- 20,000 a year of a suction cup that holds 65 N at −60 kPa, closes by 19 mm and opens again by itself.
- It pushes by hand onto a metal fitting. Measured down from the fitting's collar: shank 10.4 mm across to 9 mm, then a head 12.5 mm across.
- A hard ring goes round the neck from 3.5 to 8.9 mm below the collar, to stop the neck spreading. Its bore is 25.2 mm and opens to 27 mm at the lower end. It is pushed on from above and must stay on.
- The cup hangs from the head with the full 65 N.
- Work is smooth, slopes up to 10° and may be at 120 °C for 10 s.
- Room below the collar: 68 mm across, 41 mm high.

Silicone of 50 Shore A stands the heat and stretches over both the fitting and the mould core, so the cup is one compression moulding.

The neck is moulded at 25.4 mm, 0.2 over the ring's bore, and a 26.8 mm flange holds the ring down. Inside, a 10 mm rib closes on the shank, level with the ring. A 30° taper leads the head in, and a 12.5 mm relief under the rib takes it.

65 N at 0.06 N/mm² needs a 37 mm circle; the 53 mm lip seals 51 mm. The wall is 1.4 mm at the waist, and the upper cone is about 2.2 mm for the return. A 4.1 mm high band keeps the fold round.

Four round cleats end the stroke 19 mm above the lip face. They span 28 mm, so they pass the 32 mm waist and meet the work itself. The 8.7 mm gaps between them leave the airway open.

The model, in CadQuery:

```python
"""Cup 50. The face of its lip is on z = 0, and its top, at z = 36.5, meets the fitting's collar."""

import math
import cadquery as cq

LIPS = {
    5: dict(d=5.6, edge=0.35, land=0.35),
    8: dict(d=10.5, edge=0.4, land=0.4),
    10: dict(d=10.8, edge=0.4, land=0.8),
    15: dict(d=15.6, edge=0.5, land=0.5),
    20: dict(d=21.4, edge=0.5, land=0.6),
    30: dict(d=34.4, edge=0.6, land=0.8),
    40: dict(d=41, edge=0.7, land=1),
    50: dict(d=53, edge=1.1, land=1),
    75: dict(d=78.5, edge=0.9, land=2.5),
}
WAISTS = {
    5: dict(d=2.2, z=1.2, bend=0.2, wall=0.45),
    8: dict(d=3.8, z=1.6, bend=0.3, wall=0.55),
    10: dict(d=4.2, z=1.9, bend=0.3, wall=0.55),
    15: dict(d=7, z=2.6, bend=0.5, wall=0.7),
    20: dict(d=11, z=3.1, bend=0.6, wall=0.8),
    30: dict(d=17, z=4.8, bend=1, wall=1.1),
    40: dict(d=23, z=3.9, bend=1, wall=1.2),
    50: dict(d=32, z=5.2, bend=1.5, wall=1.4),
    75: dict(d=57, z=6.5, bend=2, wall=2.4),
}
BANDS = {
    5: dict(d=6, bottom=2.3, top=2.9, under=0, over=0, edge=0.5, root=0, foot=0),
    8: dict(d=11, bottom=3.4, top=4.2, under=0, over=0, edge=0.6, root=0, foot=0),
    10: dict(d=11.1, bottom=4.1, top=4.9, under=0, over=0, edge=0.6, root=0, foot=0),
    15: dict(d=17.9, bottom=5.8, top=7.2, under=0.5, over=0.5, edge=0.2, root=0.7, foot=0.5),
    20: dict(d=23, bottom=7, top=9, under=1, over=0.5, edge=0.2, root=1, foot=0.4),
    30: dict(d=36, bottom=10.8, top=14, under=1.7, over=1.5, edge=0.3, root=1.5, foot=0.8),
    40: dict(d=45, bottom=8.5, top=11.5, under=2, over=0.6, edge=0.3, root=2, foot=0.7),
    50: dict(d=58.5, bottom=12.6, top=16.7, under=3.8, over=4.3, edge=0.3, root=2, foot=2),
    75: dict(d=83, bottom=13, top=17.2, under=2.8, over=3, edge=0.3, root=2.5, foot=1.2),
}
CONES = {
    5: dict(d=4.1, z=4, blend=0.3, collar=10.2, edge=0.5),
    8: dict(d=6.2, z=7, blend=0.4, collar=12, edge=0.5),
    10: dict(d=9, z=6.4, blend=0.4, collar=17, edge=0.6),
    15: dict(d=9.4, z=12.2, blend=0.6, collar=21.7, edge=0.3),
    20: dict(d=15.2, z=15.4, blend=0, collar=15.4, edge=0),
    30: dict(d=24.6, z=20, blend=0.3, collar=23.8, edge=1.2),
    40: dict(d=23.6, z=20.7, blend=1.5, collar=24, edge=0.3),
    50: dict(d=32, z=24.7, blend=4, collar=27.6, edge=0.3),
    75: dict(d=58, z=29.5, blend=0, collar=29.5, edge=0),
}
CHAMBERS = {
    5: dict(crest=5.3, crest_z=2.6, r=0.2, roof=2.2, roof_z=4.3),
    8: dict(crest=10, crest_z=3.8, r=0.4, roof=2.6, roof_z=8.1),
    10: dict(crest=10.2, crest_z=4.4, r=0.4, roof=4.6, roof_z=8.5),
    15: dict(crest=15.9, crest_z=6.3, r=0.5, roof=4.6, roof_z=13.6),
    20: dict(crest=20.6, crest_z=7.9, r=0.6, roof=14.4, roof_z=14),
    30: dict(crest=32, crest_z=12, r=1, roof=18.5, roof_z=21.5),
    40: dict(crest=41.6, crest_z=10.1, r=1, roof=16, roof_z=22),
    50: dict(crest=49.6, crest_z=13.9, r=1.2, roof=24, roof_z=25.2),
    75: dict(crest=73.6, crest_z=14.7, r=2, roof=54, roof_z=27.5),
}
STROKES = {5: 1.5, 8: 3.5, 10: 4.5, 15: 6.5, 20: 10, 30: 15, 40: 13.5, 50: 19, 75: 22}
VENT_RIB_SPAN = (0.3, 0.85)  # of the way from waist to band; it keeps the shut fold from clinging
PUSH_ON_BORES = {5: dict(d=1.8, length=2), 8: dict(d=2, length=2), 10: dict(d=3.6, length=3), 15: dict(d=3.8, length=3)}
RING_20 = dict(d=15, height=2.9, bore=13.2, funnel=14.4, edge=0.2)
RING_30_40 = dict(d=21.2, height=3.4, bore=18.4, funnel=20.2, edge=0.4)  # sizes 30 and 40 share their fitting, and so one ring
RING_50 = dict(d=28.2, height=5.4, bore=25.2, funnel=27, edge=0.4)
RING_GRIP = 0.2  # the neck is moulded so much larger than the ring's bore
BORE_20 = dict(mouth=7, depth=1.4, rib=5)
BORE_30_40 = dict(mouth=9, depth=1.8, rib=6.5)
BORE_50 = dict(mouth=12.5, depth=2.6, rib=10)
TAPER_ANGLE = 30
BORE_EDGE = 0.3  # on the mouth, and on the rib's lower edge and root
NECKS = {
    20: dict(ring=RING_20, bore=BORE_20, flange=14.4, thick=1.9, edge=0.5, mark=0, root=0.5),
    30: dict(ring=RING_30_40, bore=BORE_30_40, flange=20, thick=2.3, edge=0.4, mark=15, root=0.8),
    40: dict(ring=RING_30_40, bore=BORE_30_40, flange=19.5, thick=2.6, edge=0.4, mark=0, root=0.8),
    50: dict(ring=RING_50, bore=BORE_50, flange=26.8, thick=3.5, edge=0.4, mark=20, root=1),
}
MARK_DEPTH = 0.15
CLEATS = {
    20: dict(d=4, circle=12.2, lands=2.4),
    30: dict(d=5.6, circle=18, lands=3.2),
    40: dict(d=7.4, circle=20.4, lands=2.6),
    50: dict(d=6.5, circle=21.5, lands=0),
}
CLEAT_COUNT = 4
CLEAT_EDGE = 0.5
CLEAT_ROOT = 0.5  # all round each cleat, where it runs into roof or cone
RIM_HEIGHT = 5


def round_corner(sketch, point, radius):
    """Rounds the corner of a section that lies at (radius, height) point."""
    if radius:
        sketch.vertices(cq.selectors.NearestToPointSelector((*point, 0))).fillet(radius).reset()


def round_edge(part, diameter, z):
    """The edge of that diameter that runs round a part's axis at height z."""
    return part.edges("%CIRCLE").sort(lambda edge: abs(2 * edge.radius() - diameter) + (edge.Center() - cq.Vector(0, 0, z)).Length)[0]


def lies_on(edge, shape):
    return all(shape.distance(cq.Vertex.makeVertex(*edge.positionAt(share).toTuple())) < 0.001 for share in (0.1, 0.5, 0.9))


def waist_arc(size, radius, below, above):
    """Three points of the arc round the waist that runs tangent into the lip, from below, and into the lower cone, to above."""
    waist = WAISTS[size]
    centre = cq.Vector(waist["d"] / 2 + waist["wall"] + waist["bend"], waist["z"])

    def touch(point, side):
        way = cq.Vector(point) - centre
        angle = math.atan2(way.y, way.x) + side * math.acos(radius / way.Length)
        return centre + cq.Vector(math.cos(angle), math.sin(angle)) * radius

    return touch(below, -1), centre - cq.Vector(radius, 0), touch(above, 1)


def waisted_section(arc, corners):
    """The section that runs along the waist's arc and back to its start by way of the corners."""
    lines = cq.Wire.makePolygon([arc[2], *(cq.Vector(corner) for corner in corners), arc[0]])
    return cq.Sketch().face(cq.Wire.assembleEdges([cq.Edge.makeThreePointArc(*arc), *lines.Edges()]))


def bellows_body(size):
    """The outside of lip, waist, band, upper cone and collar, as a full body."""
    lip, waist, band, cone = LIPS[size], WAISTS[size], BANDS[size], CONES[size]
    lip_top, root = (lip["d"] / 2, lip["edge"]), (band["d"] / 2 - band["under"], band["bottom"])
    band_corners = [(band["d"] / 2, band["bottom"]), (band["d"] / 2, band["top"])]
    cone_foot = (band["d"] / 2 - band["over"], band["top"])
    cone_top, collar_top = (cone["d"] / 2, cone["z"]), (cone["d"] / 2, cone["collar"])
    groove = waist_arc(size, waist["bend"], lip_top, root)
    flank = list(dict.fromkeys([root, *band_corners, cone_foot, cone_top, collar_top]))  # a ledge or collar may be nil
    section = waisted_section(groove, [*flank, (0, cone["collar"]), (0, 0), (lip["d"] / 2, 0), lip_top])
    for corner in band_corners:
        round_corner(section, corner, band["edge"])
    round_corner(section, root, band["root"])
    round_corner(section, cone_foot, band["foot"])
    round_corner(section, cone_top, cone["blend"])
    round_corner(section, collar_top, cone["edge"])
    bellows = cq.Workplane("XZ").placeSketch(section).revolve(360, (0, 0), (0, 1))
    # Vent ribs down the lower cone, left and right
    start, end = (groove[2] + (cq.Vector(root) - groove[2]) * share for share in VENT_RIB_SPAN)
    for side in (-1, 1):
        slope = cq.Vector(side * (end - start).x, 0, (end - start).y)
        rib = (
            cq.Workplane(cq.Plane(origin=(side * start.x, 0, start.y), normal=slope))
            .circle(waist["wall"] / 2)
            .extrude(slope.Length)
            .edges("%CIRCLE")
            .fillet(waist["wall"] / 4)
        )
        bellows = bellows.union(rib)
    return bellows


def chamber_body(size):
    """The air inside lip and fold, up to the roof and round the cleats."""
    lip, waist, room = LIPS[size], WAISTS[size], CHAMBERS[size]
    land = (lip["d"] / 2 - lip["land"], 0)
    crest, eaves = (room["crest"] / 2, room["crest_z"]), (room["roof"] / 2, room["roof_z"])
    throat = waist_arc(size, waist["bend"] + waist["wall"], land, crest)
    section = waisted_section(throat, [crest, eaves, (0, room["roof_z"]), (0, 0), land])
    round_corner(section, crest, room["r"])
    if size not in PUSH_ON_BORES:
        round_corner(section, eaves, room["r"])
    chamber = cq.Workplane("XZ").placeSketch(section).revolve(360, (0, 0), (0, 1))
    if size in CLEATS:
        cleat, ceiling = CLEATS[size], chamber.val().Shells()[0]
        cleats = cq.Workplane("XY", origin=(0, 0, STROKES[size] + cleat["lands"]))
        if cleat["lands"]:
            cleats = cleats.polarArray((cleat["circle"] + cleat["d"]) / 2, 180 / CLEAT_COUNT, 360, CLEAT_COUNT).slot2D(2 * cleat["d"], cleat["d"])
        else:
            cleats = cleats.polarArray(cleat["circle"] / 2, 180 / CLEAT_COUNT, 360, CLEAT_COUNT).circle(cleat["d"] / 2)
        cleats = cleats.extrude(room["roof_z"]).edges("<Z").fillet(CLEAT_EDGE)
        chamber = (
            chamber.cut(cleats)
            .edges()
            .filter(lambda edge: lies_on(edge, ceiling) and lies_on(edge, cleats.val()))
            .fillet(CLEAT_ROOT)
        )
    return chamber


def height(size):
    """From the face of the lip to the top."""
    if size in NECKS:
        return CONES[size]["collar"] + NECKS[size]["ring"]["height"] + NECKS[size]["thick"]
    return CONES[size]["collar"] + (0 if size in PUSH_ON_BORES else RIM_HEIGHT)


def lead_length(wide, narrow, angle):
    """How high a lead-in from one diameter to the other is."""
    return (wide - narrow) / 2 / math.tan(math.radians(angle))


size = 50

neck, shoulder, top = NECKS[size], CONES[size]["collar"], height(size)
ring, bore = neck["ring"], neck["bore"]
core, eave = (ring["bore"] + RING_GRIP) / 2, shoulder + ring["height"]
mouth, rib, taper_top = bore["mouth"] / 2, bore["rib"] / 2, top - bore["depth"]
bellows, chamber = bellows_body(size), chamber_body(size)

# Groove and flange
section = cq.Sketch().polygon([
    (0, shoulder), (core, shoulder), (core, eave), (neck["flange"] / 2, eave), (neck["flange"] / 2, top), (0, top), (0, shoulder),
])
round_corner(section, (core, eave), ring["edge"])
round_corner(section, (neck["flange"] / 2, top), neck["edge"])
cup = bellows.union(cq.Workplane("XZ").placeSketch(section).revolve(360, (0, 0), (0, 1)))
cup = round_edge(cup, 2 * core, shoulder).fillet(neck["root"])
cup = cup.cut(chamber)

# Mouth, taper, rib and relief
roof_z = CHAMBERS[size]["roof_z"]
section = cq.Sketch().polygon([
    (0, roof_z), (mouth, roof_z), (mouth, shoulder), (rib, shoulder),
    (rib, taper_top - lead_length(bore["mouth"], bore["rib"], TAPER_ANGLE)), (mouth, taper_top), (mouth, top), (0, top),
    (0, roof_z),
])
round_corner(section, (mouth, shoulder), BORE_EDGE)
round_corner(section, (rib, shoulder), BORE_EDGE)
cup = cup.cut(cq.Workplane("XZ").placeSketch(section).revolve(360, (0, 0), (0, 1)))
if neck["mark"]:
    cup = cup.cut(cq.Workplane("XY", origin=(0, 0, top)).circle(neck["mark"] / 2).extrude(-MARK_DEPTH))
cup = round_edge(cup, bore["mouth"], top).fillet(BORE_EDGE)

result = cup
```
